A toy puppy's hollow right leg is made of two halves, and this is the outer one. The datum is the shoulder axis where it crosses the plane between them: x outward, y backward, z up.

The inner half's outline in that plane runs from z = 9 to the sole at -38.5. It spans y = -8.2 to 8 at the axis, -11.6 to 0.7 at z = -17, and -23.4 to -5 at z = -32.5. That half has 2.0 mm locating holes at (y, z) = (-5.5, -17) and (-14, -32).

A 7 mm shoulder pin ends flush with the plane, with a pilot for a 2 × 8 mm screw. The screw's washer head is 6 mm across, and a soft 7 mm plug hides it. Stay within 12 mm of the plane.

A child may pull the paw outward with 70 N at z = -32, which can pry about 710 N into the screw. The paw should show toes. We build 100,000 a year.

What matters here is the place under the screw's head. I leave a solid web 1.9 mm thick between pin end and washer. At 710 N it sees 710 / (π × 6 × 1.9) = 20 MPa in shear round the washer, which ABS bears for a short pull.

Round it stands a 9.8 mm boss, tied to the walls by a cross of 1.2 mm ribs, so the load spreads into the shell. Outside the web, the boss has a 6.95 mm bore that takes the washer and grips the soft plug.

The rest is a shell of 1.6 mm, injection moulded in white ABS, which can be glued to its other half with solvent. It swells from about 4 mm at the shoulder to 8.1 mm at the paw. Two 1.8 mm pegs with tapered ends stand 2 mm past the plane and line up the halves. A round-ended groove, 0.6 mm deep, separates the toes; it lies across the pull, so the mould needs one slide.

The part in build123d (millimetres):

```python
"""Right leg outside."""

import math
from functools import cache
from build123d import *

WALL = 1.6
DRAFT, ROUND_DRAFT = 0.5, 1  # degrees, on ribs, and on bosses and pegs
PLAY = 0.1  # a side, between mouldings
LEAD = 0.3  # lead-in on pegs
FAR = 45  # reaches well past the leg
CLEAR_D = 2.2
LEG_FULLNESS = 2.2
LEG_SIDE = ((9, 0.5), (7, -4.9, 5.7), (0, -8.2, 8), (-9, -9.5, 4.6), (-17, -11.6, 0.7), (-23, -15.3, -2.4), (-28, -20.8, -4.2),
            (-32.5, -23.4, -5), (-36.6, -21.2, -7.3), (-38.55, -14.2))  # z, front, back
LEG_OUTER = (2.7, 4.2, 4.9, 5.4, 6.2, 7.5, 8.1, 5.5)  # width from the seam at each row
LEG_PEGS, LEG_PEG_D = ((-5.5, -17), (-14, -32)), 1.8
LEG_SOCKET_D, LEG_RIB_T, LEG_RIB_L = 9.8, 1.2, 12  # the boss over the pin's end, and the ribs that tie it to the walls
TOE_X, TOE_R, TOE_LINE = 2.2, 1.2, ((-21.3, -28.1), (-23.3, -30.8), (-23.5, -33.7))  # round grooves, 0.6 deep; y and z of the middle of their rounding
LEG_WEB = 1.9  # the boss's floor, clamped between the pin's end and a washer-head screw
PLUG_D = 7
CENTRED_UP = (Align.CENTER, Align.CENTER, Align.MIN)


def slope(degrees):
    return math.tan(math.radians(degrees))


@cache
def traced(points):
    curve = Edge.make_spline([Vector(*p) for p in points], periodic=True)
    return [(curve.position_at(k / 360), curve.tangent_at(k / 360)) for k in range(360)]


def inset_ring(points, inset):
    """Points of the smooth closed outline through points (anticlockwise), set in by inset."""
    return [p + Vector(-t.Y, t.X) * inset for p, t in traced(points)]


def side_view(rows):
    top, *middle, bottom = rows
    return ((top[1], top[0]), *((r[1], r[0]) for r in middle), (bottom[1], bottom[0]), *((r[2], r[0]) for r in middle[::-1]))


def front_view(rows):
    top, *middle, bottom = rows
    return ((0, top[0]), *((-r[3], r[0]) for r in middle), (0, bottom[0]), *((r[3], r[0]) for r in middle[::-1]))


def spans(ring, count):
    """Height, left and right edge of an outline, at levels that crowd toward its top and bottom."""
    low, high = min(p.Y for p in ring), max(p.Y for p in ring)
    for k in range(count):
        z = (high + low) / 2 + (high - low) / 2 * math.cos(math.radians(4 + 172 * k / (count - 1)))
        edges = [a.X + (b.X - a.X) * (z - a.Y) / (b.Y - a.Y) for a, b in zip(ring, ring[1:] + ring[:1]) if (a.Y < z) != (b.Y < z)]
        yield z, min(edges), max(edges)


@cache
def skin(rows, fullness, inset=0, seam=180, count=19):
    """A smooth closed body, lofted through rows (z, front, back, half width) between a top and a bottom point (z, y).
    fullness: 2 gives elliptic sections, more gives squarer ones. seam: the angle at which the surface closes on itself."""
    turns = [math.radians(seam + 9 + 18 * k) for k in range(20)]
    unit = [Vector(math.cos(t), math.sin(t)) / (abs(math.cos(t)) ** fullness + abs(math.sin(t)) ** fullness) ** (1 / fullness) for t in turns]
    sections = []
    for (z, front, back), (_, _, half) in zip(spans(inset_ring(side_view(rows), inset), count), spans(inset_ring(front_view(rows), inset), count)):
        points = [Vector(half * u.X, (front + back) / 2 + (back - front) / 2 * u.Y, z) for u in unit]
        sections.append(Wire([Edge.make_spline(points, periodic=True, parameters=list(range(21)))]))
    return Solid.make_loft(sections)


def post(at, x0, x1, d, draft=ROUND_DRAFT):
    """A round boss or hole along x at (y, z): d across at x0, widening toward x1."""
    base = Plane((x0, *at), x_dir=(0, 0.6, 0.8), z_dir=(1 if x1 > x0 else -1, 0, 0))
    length = abs(x1 - x0)
    return Solid.make_cone(d / 2, d / 2 + length * slope(draft), length, base) if draft else Solid.make_cylinder(d / 2, length, base)


def peg(at, x0, x1, d, draft=ROUND_DRAFT):
    """A post with a lead-in on its end at x0."""
    with BuildPart() as pin:
        add(post(at, x0, x1, d, draft))
        chamfer(pin.faces().filter_by(Axis.X).sort_by(Axis.X)[0].edges(), LEAD)
    return pin.part


def rib(y0, y1, z0, z1, x, length=22):
    """A drafted rib that rises from a shell's side wall to x."""
    wide, high, more = y1 - y0, z1 - z0, length * slope(DRAFT)
    return Solid.make_wedge(wide, length, high, -more, -more, wide + more, high + more, Plane((x, y1, z0), x_dir=(0, -1, 0), z_dir=(0, 0, 1)))


RIGHT_OF_SEAM = Solid.make_box(FAR, 4 * FAR, 4 * FAR, Plane((0, -2 * FAR, -2 * FAR)))


def leg_rows(widths):
    return (LEG_SIDE[0], *((*row, width) for row, width in zip(LEG_SIDE[1:-1], widths)), LEG_SIDE[-1])


def leg_skin(widths, inset=0):
    return skin(leg_rows(widths), LEG_FULLNESS, inset, count=25)


def toe_groove():
    """The round-ended groove between two toes."""
    with BuildPart() as groove:
        with BuildLine() as line:
            ThreePointArc(*((TOE_X, y, z) for y, z in TOE_LINE))
        ends = [Plane(line.line @ end, x_dir=(1, 0, 0), z_dir=(line.line % end) * way) for end, way in ((0, -1), (1, 1))]
        with BuildSketch(ends[0]):
            Circle(TOE_R)
        sweep()
        with Locations(*ends):
            Sphere(TOE_R, arc_size1=0, align=CENTRED_UP)
    return groove.part


def leg_shell(widths):
    """A hollow half of a leg to the right of its seam, with the groove between two toes."""
    with BuildPart() as shell:
        add(leg_skin(widths) & RIGHT_OF_SEAM)
        add(leg_skin(widths, WALL), mode=Mode.SUBTRACT)
        add(toe_groove(), mode=Mode.SUBTRACT)
    return shell.part


def leg_socket(widths):
    """The boss over the shoulder pin's end, and the ribs that tie it to the leg's walls."""
    thin, long = (-LEG_RIB_T / 2, LEG_RIB_T / 2), (-LEG_RIB_L, LEG_RIB_L)
    features = post((0, 0), 0, 10, LEG_SOCKET_D), rib(*thin, *long, 0), rib(*long, *thin, 0)
    return [feature & leg_skin(widths, WALL / 2) for feature in features]


@cache
def leg_outside():
    with BuildPart() as half:
        add(leg_shell(LEG_OUTER))
        add(leg_socket(LEG_OUTER))
        with BuildPart() as fittings:
            add([peg(at, -2, 10, LEG_PEG_D) for at in LEG_PEGS])
            add(leg_skin(LEG_OUTER, WALL / 2), mode=Mode.INTERSECT)
        add(post((0, 0), LEG_WEB, 10, PLUG_D - PLAY / 2, 0), mode=Mode.SUBTRACT)
        add(post((0, 0), 0, 10, CLEAR_D, 0), mode=Mode.SUBTRACT)
    return half.part


result = leg_outside()
```
